- Closes the rear of a sealed motor; carries the rear bearing, the encoder and a blower casing. Datum: its face on the housing, rearward positive.
- Housing bore 222, 11 deep. Four M8 tie rods on a 239 circle, on the diagonals, 12 kN each, 19 when hot.
- Bearing 40 x 80 x 18, from -6 to +12. Its outer ring slides against a wave spring 79 x 68, 4 high when loaded. Radial load 0.9 kN. Shaft behind it: 40, with a circlip whose ears turn in 52.
- End winding, 152 to 194 dia, reaches -10.
- Encoder ring 107.85 dia, seated at 28; three M4 on a 94 circle. Its cover, bore 146, seats at 24; four M5 on a 172 circle.
- Encoder cable: 13 mm hole, 62.5 beside the axis; M4 clamp 28 beside and 79 above it.
- Casing: 253 square inside with its corners cut off by 40, M5 screws at 15, 45 above and below centre on both flanks. Cooling air passes its corners.
- Oil mist, spray. 1,000 yearly.

Grey iron, sand cast, suits this stiff, ribless plate with a hub, and gives the bearing a hard seat. The register (221.99) and the bearing seat (80.02) are ground in one holding, so they share an axis; the 0.02 lets the outer ring slide.

The inside is hollowed between 104 and 208 dia down to a 10 mm web, 24 mm clear of the end winding. Pads 5 high back the M5 cover threads and the clamp thread, so they stay blind and the interior stays sealed. Register and encoder boss each have an O-ring groove.

Outside, a round rim of 248 leaves the casing's corners open for air, with ears only where the tie rods pass. Eight lugs, milled to 252.6 across, centre the casing with 0.2 mm a side. Their edges are chamfered by 2 so that it slides on.

CAD program (build123d, mm):

```python
"""Rear shield, from its face on the housing: z to the rear, y up. Names that end in _Y are stations from the motor's front flange; that face is at REAR_Y."""

from math import cos, hypot, radians, sin, tan
from build123d import *

DIAGONALS = 45
LEAD_IN = 0.5
PILOT_PLAY = 0.15  # encoder ring and its cover
REGISTER_PLAY = 0.01  # shields in the housing: h6 under this size, in H6
SLIDE_PLAY = 0.02  # the rear bearing's outer ring slides as the shaft grows
PITCH = {2.5: 0.45, 3: 0.5, 4: 0.7, 5: 0.8, 6: 1, 8: 1.25, 10: 1.5, 16: 2}
CLEAR = {2.5: 2.9, 3: 3.4, 4: 4.5, 5: 5.5, 6: 6.6, 8: 9, 10: 11}
GROOVE_W = 3.4
GROOVE_DEPTH = 2
SIDE_THREAD = 12
RING_THREAD = 10
COVER_THREAD = 10
CAST_FILLET = 4
REGISTER_D, REGISTER_L, SHIELD_BORE = 222, 10, 208
ROD_D = 8
ROD_CIRCLE = 239
HOUSING_Y = 40
HOUSING_L = 332
REAR_Y = HOUSING_Y + HOUSING_L
CHANNEL_X = 45
REAR_BEARING, REAR_BEARING_Y = (40, 80, 18, 12, 9), 366  # 6208
WAVE_GAP = 4
REAR_D, REAR_T, REAR_WEB_T, REAR_HUB_D, REAR_SHAFT_HOLE = 248, 24, 10, 104, 54
REAR_SEAT_DEPTH = REAR_BEARING_Y + REAR_BEARING[2] + WAVE_GAP - REAR_Y
EAR_D, LUG_W, LUG_HOLE_Y, LUG_LEAD_IN, PAD_D, PAD_H = 22, 16, 387, 2, 16, 5
BOSS_D, BOSS_H, RING_SEAT_DEPTH, NOSE_CHAMFER = 146, 10, 6, 2
LEAD_HOLE, LEAD_HOLE_R, LEAD_HOLE_ANGLE = 13, 62.5, 180  # passes the encoder cable with its plug
CLAMP_AT, CLAMP_THREAD = (-28, 79), 8  # pad for the clamp that keeps the encoder cable off the winding
RING_D = 108
RING_CIRCLE = 94
RING_SCREWS = 3
COVER_CIRCLE = 172
SKIN_T = 1.5
SHROUD = 260
CASING_PLAY = 1
CASING = SHROUD - 2 * SKIN_T - CASING_PLAY
CASING_INSIDE = CASING - 2 * SKIN_T
LUG_SPAN = CASING_INSIDE - 0.4
DOWN = (Align.CENTER, Align.CENTER, Align.MAX)


def half_section(points, rounded=(), radius=0):
    """The (radius, z) outline of a turned piece, with the listed corners rounded."""
    with BuildSketch(Plane.XZ) as section:
        Polygon(*points, align=None)
        if rounded:
            fillet([v for v in section.vertices() if any(hypot(v.X - r, v.Y - z) < 1e-6 for r, z in rounded)], radius)
    return section.sketch


def tapped(size, depth):
    """A blind thread from z = 0 down: the thread, and the tap drill two pitches deeper with its point."""
    core, end = (size - PITCH[size]) / 2, depth + 2 * PITCH[size]
    with BuildPart() as hole:
        revolve(half_section([(0, 0), (size / 2, 0), (size / 2, -depth), (core, -depth), (core, -end), (0, -end - core * tan(radians(20)))]), Axis.Z)
    return hole.part


def on_circle(diameter, count, start):
    return [(diameter / 2 * cos(radians(start + k * 360 / count)), diameter / 2 * sin(radians(start + k * 360 / count))) for k in range(count)]


def register_outline(shoulder, way):
    """A register with its O-ring groove and lead-in, from the shoulder outward."""
    r, start = (REGISTER_D - REGISTER_PLAY) / 2, (REGISTER_L - GROOVE_W) / 2
    steps = [(r, 0), (r, start), (r - GROOVE_DEPTH, start), (r - GROOVE_DEPTH, start + GROOVE_W), (r, start + GROOVE_W), (r, REGISTER_L - 1), (r - 1, REGISTER_L)]
    return [(radius, shoulder + way * z) for radius, z in steps]


def side_plane(angle, distance, z=0):
    """A plane that faces outward from the axis."""
    out = Vector(cos(radians(angle)), sin(radians(angle)), 0)
    return Plane(out * distance + Vector(0, 0, z), x_dir=(-out.Y, out.X, 0), z_dir=out)


def rear_outline(stock=0):
    """Rim, ears for the tie rods, and eight lugs that centre the blower casing, with that much stock on them."""
    with BuildSketch() as shape:
        Circle(REAR_D / 2)
        with PolarLocations(ROD_CIRCLE / 2 - EAR_D / 2, 4, DIAGONALS):
            SlotCenterToCenter(EAR_D, EAR_D)
        with GridLocations(0, 2 * CHANNEL_X, 1, 2):
            Rectangle(LUG_SPAN + 2 * stock, LUG_W)
        with GridLocations(2 * CHANNEL_X, 0, 2, 1):
            Rectangle(LUG_W, LUG_SPAN + 2 * stock)
        fillet([v for v in shape.vertices() if abs(hypot(v.X, v.Y) - REAR_D / 2) < 0.01 and abs(v.Y) > 1], 3)
    return shape.sketch


seat, bore, web, top = (REAR_BEARING[1] + SLIDE_PLAY) / 2, SHIELD_BORE / 2, REAR_T - REAR_WEB_T, REAR_T + BOSS_H
boss, groove = (BOSS_D - PILOT_PLAY) / 2, REAR_T + (BOSS_H - GROOVE_W) / 2
hollow = [(bore, web), (REAR_HUB_D / 2, web)]
with BuildPart() as shield:
    extrude(rear_outline(), REAR_T)
    # Lead-ins for the blower casing
    with BuildSketch(Plane.XZ) as lead_in:
        Polygon((LUG_SPAN / 2 - LUG_LEAD_IN, REAR_T), (LUG_SPAN / 2, REAR_T), (LUG_SPAN / 2, REAR_T - LUG_LEAD_IN), align=None)
    with PolarLocations(0, 4):
        add(extrude(lead_in.sketch, CHANNEL_X + LUG_W, both=True, mode=Mode.PRIVATE), mode=Mode.SUBTRACT)
    revolve(half_section([(0, 0), *register_outline(0, -1), (0, -REGISTER_L)]), Axis.Z)
    # Boss for the encoder cover, with its O-ring groove
    revolve(half_section([(0, REAR_T), (boss, REAR_T), (boss, groove), (boss - GROOVE_DEPTH, groove), (boss - GROOVE_DEPTH, groove + GROOVE_W), (boss, groove + GROOVE_W),
                          (boss, top - 1), (boss - 1, top), (0, top)]), Axis.Z)
    revolve(half_section([(bore, -REGISTER_L), *hollow, (REAR_HUB_D / 2, -REGISTER_L)], hollow, CAST_FILLET), Axis.Z, mode=Mode.SUBTRACT)
    revolve(half_section([(bore, -REGISTER_L), (bore + NOSE_CHAMFER, -REGISTER_L), (bore, NOSE_CHAMFER - REGISTER_L)]), Axis.Z, mode=Mode.SUBTRACT)
    with Locations((0, 0, web)), Locations(*on_circle(COVER_CIRCLE, 4, 0), CLAMP_AT):
        Cone(PAD_D / 2 - 1, PAD_D / 2, PAD_H, align=DOWN)
    with Locations(Plane((*CLAMP_AT, web - PAD_H), z_dir=(0, 0, -1))):
        add(tapped(4, CLAMP_THREAD), mode=Mode.SUBTRACT)
    # Bearing seat, shaft hole, and the seat of the sensor ring
    revolve(half_section([(0, -REGISTER_L), (seat + 1, -REGISTER_L), (seat, 1 - REGISTER_L), (seat, REAR_SEAT_DEPTH), (REAR_SHAFT_HOLE / 2, REAR_SEAT_DEPTH),
                          (REAR_SHAFT_HOLE / 2, top - RING_SEAT_DEPTH), (RING_D / 2, top - RING_SEAT_DEPTH), (RING_D / 2, top - LEAD_IN), (RING_D / 2 + LEAD_IN, top), (0, top)]), Axis.Z, mode=Mode.SUBTRACT)
    with PolarLocations(ROD_CIRCLE / 2, 4, DIAGONALS):
        Hole(CLEAR[ROD_D] / 2)
    with PolarLocations(LEAD_HOLE_R, 1, LEAD_HOLE_ANGLE):
        Hole(LEAD_HOLE / 2)
    with Locations((0, 0, top - RING_SEAT_DEPTH)), PolarLocations(RING_CIRCLE / 2, RING_SCREWS, -90):
        add(tapped(4, RING_THREAD), mode=Mode.SUBTRACT)
    with Locations((0, 0, REAR_T)), PolarLocations(COVER_CIRCLE / 2, 4):
        add(tapped(5, COVER_THREAD), mode=Mode.SUBTRACT)
    for angle in (0, 180):
        with Locations(side_plane(angle, LUG_SPAN / 2, LUG_HOLE_Y - REAR_Y)), GridLocations(2 * CHANNEL_X, 0, 2, 1):
            add(tapped(5, SIDE_THREAD), mode=Mode.SUBTRACT)

result = shield.part
```
